We need the wheel through which a motor turns the hollow roll shaft of a robot's forearm. Datum: the wheel's rear limit, z = 0, with z running along the shaft.

- Pinion: module 2, 45 teeth, 20°, face from z = 0 to 16, centre distance 126. Reduction 1.8.
- Shaft: ground seat Ø50.012 from z = 15 on, with a key 5 wide that stands 1.1 proud, from z = 20 to 38.
- A ball bearing's inner ring, bore 50, begins at z = 49; the wheel must butt against it.
- An oil seal 65 × 80 × 8 in the housing, from z = 38 to 46, runs on the wheel.
- A second shaft passes through the middle with a Ø42 hub that ends at z = 15. The wheel holds its seal, 42 × 56 × 7, from z = 0 to 7.

Torque is 19 N·m rated and 45 at peak, at 1,445 rpm in an oil bath. 150 a year.

The ratio sets 81 teeth. At peak the tooth force is 45 / 0.081 = 560 N, only about 40 MPa at the root of a tooth 15 wide. That needs no hardening, so I hob the teeth to size in tempered 42CrMo4, where no quench can warp them afterwards.

The wheel is turned first, with a hub of Ø65 that serves as the seal's track. At 1,445 rpm the lip runs on it at 4.9 m/s, which would soon groove tempered steel. So the track alone is induction-hardened to 55 HRC, 1 mm deep, before the teeth are hobbed, and then ground. The last 5 mm taper to Ø58, which eases the seal's lip on and meets the bearing's ring.

The bore is ground 0.03 mm under the seat and shrunk on, so the wheel runs true. A broached keyway backs up the grip. At the rear, a recess Ø56 × 7 takes the inner seal, and the bore beyond it leaves room for the passing hub.

The part in CadQuery (millimetres):

```python
"""Roll gear."""

import math
import cadquery as cq

HUB_GRIP = 0.009


def polar(r, angle):
    return r * math.cos(math.radians(angle)), r * math.sin(math.radians(angle))


SPUR_MODULE, SPUR_WIDTH = 2, 16
SPUR_BACKLASH = 0.08
WRIST_PAIRS = {4: dict(teeth=(45, 81), x=281)}
SHAFTS = {4: dict(seat=(50, 50))}
OIL_SEALS = {4: (65, 80, 8), 5: (42, 56, 7)}  # each runs on the drive of its axis, and they close the elbow's oil bath
OIL_SEAL_FLOOR = {5: 288}


def bore_line(r, top, bottom=0):
    return [(r + 0.5, top), (r, top - 0.5), (r, bottom + 0.5), (r + 0.5, bottom)]


WHEEL_HUBS = {4: (OIL_SEALS[4][0] / 2, 29, 49)}  # radius, radius at the nose, length of the wheel
WHEEL_KEY, WHEEL_KEY_SEAT = (5, 18, 3), 1.9  # DIN 6885-3, the low form


def half_tooth(module, teeth, r, backlash):
    """Half the angle of a 20 degree involute tooth at radius r; it gives half the backlash of its mesh."""
    pitch_r = module * teeth / 2
    base_r = pitch_r * math.cos(math.radians(20))
    at_pitch, here = math.radians(20), math.acos(min(base_r / r, 1))
    return math.degrees((math.pi * module - backlash) / 4 / pitch_r + math.tan(at_pitch) - at_pitch - math.tan(here) + here)


def gear_outline(module, teeth, backlash=SPUR_BACKLASH, addendum=1, dedendum=1.25):
    """An involute gear with a tooth on its x axis."""
    tip, root = module * (teeth / 2 + addendum), module * (teeth / 2 - dedendum)
    middle = (2 * root + tip) / 3
    at_root, at_middle, at_tip = [half_tooth(module, teeth, r, backlash) for r in (root, middle, tip)]
    pitch = 360 / teeth
    outline = cq.Workplane("XY").moveTo(*polar(root, -at_root))
    for k in range(teeth):
        a = k * pitch
        outline = (
            outline
            .threePointArc(polar(middle, a - at_middle), polar(tip, a - at_tip))
            .threePointArc(polar(tip, a), polar(tip, a + at_tip))
            .threePointArc(polar(middle, a + at_middle), polar(root, a + at_root))
            .threePointArc(polar(root, a + pitch / 2), polar(root, a + pitch - at_root))
        )
    return outline.close()


teeth = WRIST_PAIRS[4]["teeth"][1]
tip = SPUR_MODULE * (teeth / 2 + 1)
r = SHAFTS[4]["seat"][0] / 2
hub, nose, end = WHEEL_HUBS[4]
bore, rim = r - HUB_GRIP, SPUR_WIDTH - 1
seal, floor = OIL_SEALS[5][1], OIL_SEAL_FLOOR[5] - WRIST_PAIRS[4]["x"]

profile = [
    (tip - 0.5, 0), (tip, 0.5), (tip, rim - 0.5), (tip - 0.5, rim),
    (hub, rim), (hub, end - 5), (nose, end),
    *bore_line(bore, end, floor),
    (seal / 2, floor), (seal / 2, 0.8), (seal / 2 + 0.5, 0),
]
wheel = cq.Workplane("XZ").polyline(profile).close().revolve(360, (0, 0, 0), (0, 1, 0))

gaps = (
    gear_outline(SPUR_MODULE, teeth, SPUR_BACKLASH, 1.05)
    .moveTo(0, 0)
    .circle(SPUR_MODULE * (teeth / 2 + 1.2))
    .extrude(rim)
)

# depth from the axis, width
keyway = (r + WHEEL_KEY[2] - WHEEL_KEY_SEAT + 0.1, WHEEL_KEY[0])
key_slot = cq.Workplane("XY").box(*keyway, end, centered=(False, True, False))

result = wheel.cut(gaps).cut(key_slot)
```
